When the fan of a robot vacuum cleaner stops, dust must not fall back out of the bin's inlet, nor when the owner carries the bin. This part shuts that inlet from inside and is moved by the air alone. The inlet is a port 89 mm wide and 16 mm high in an upright, flat plastic wall. Measured from the port's lower edge, the bin's floor is about 15.7 mm below and a filter frame hangs 26 mm above. Air enters toward the inside; the fan can draw up to 3,300 Pa, and the port should open to about 60 degrees at a small part of that. Expect hair, grit and washing with water. One goes in each robot, 100,000 a year.

A hinged plate would need pins that clog with hair. A strip of rubber sheet is its own hinge, so I use EPDM 0.6 mm thick, which stands water and stays flexible.

It is 94 mm wide and 24.5 mm high with rounded corners. It overlaps the port by 2.5 mm at both sides and at the bottom, so that it lies on the wall and cannot be pushed out through the port. The top 5.5 mm is bonded to the wall, starting 0.5 mm above the port, and ends 4 mm below the filter frame. The rest hangs free and bends along that line.

Its weight and stiffness close it. I estimate that about 70 Pa draws it open, a fiftieth of what the fan can give; this is still to be tested, because rubber sheet varies. A flat piece of one thickness is cut on a steel-rule die.

CAD program (CadQuery, mm):

```python
"""Inlet flap. Stuck to the inside of the front wall along its top; about 70 Pa draws it open.
Drawn flat with y upward; y = 0 is the bin's rim, 27.6 above the port's lower edge."""

import cadquery as cq

INLET = (-44.5, 28, 44.5, 44)
BIN_RIM = 55.6
FLAP = (INLET[0] - 2.5, INLET[1] - 2.5, INLET[2] + 2.5, INLET[3] + 6)
FLAP_SHEET = 0.6

x0, z0, x1, z1 = FLAP
result = (
    cq.Workplane("XY")
    .center((x0 + x1) / 2, (z0 + z1) / 2 - BIN_RIM)
    .rect(x1 - x0, z1 - z0)
    .extrude(FLAP_SHEET)
    .edges("|Z")
    .fillet(2)
)
```
